Two table decks of a laser cutter roll in and out at different levels on steel rollers 52 mm in diameter and 24 mm wide, and this part is the straight way under them, two lengths meeting end to end near the rear of the bed, where the outer table follows. Measured from where they meet, the outermost roller axis stops at 4070 mm on the bed side and 4050 mm on the table side. At the lower level the way is carried on 60 mm long blocks 560 mm apart, with 26 mm between the blocks' ends and the deck's side; at the upper level it lies along a flat wall, 31 mm from the deck's legs, and either deck may wander 1 mm sideways. A roller can press with 2.1 kN, dross and dust fall nearby, and we need 160 a year.

Two gaps, 26 and 31 mm, each less 1 mm of play, ask for ways 25 and 30 mm wide. One flat bar of 25 x 30 gives both: it stands on edge at the lower level and lies flat against the wall at the upper. Its inner face guides the deck sideways, so no separate guide is needed.

The lower level decides the strength. Between blocks the bar spans 500 mm; 2.1 kN at the middle gives 260 N m, and 260e3 / 3750 = 70 MPa, safe in S235.

Each length is 4100 mm, which leaves 30 mm beyond the last roller axis on the bed side and 50 mm on the table side. The bar is sawn square and welded in place without holes. Its running faces stay unpainted, as rollers would crush the paint.

CAD program (OpenSCAD, mm):

```openscad
// Deck track. x runs along the bar from its middle, 2050 mm from where the two lengths meet; z is up as at the lower level.

$fn = 96;

track_w = 25;
track_h = 30;
deck_track_l = 4100;

cube([deck_track_l, track_w, track_h], center = true);
```
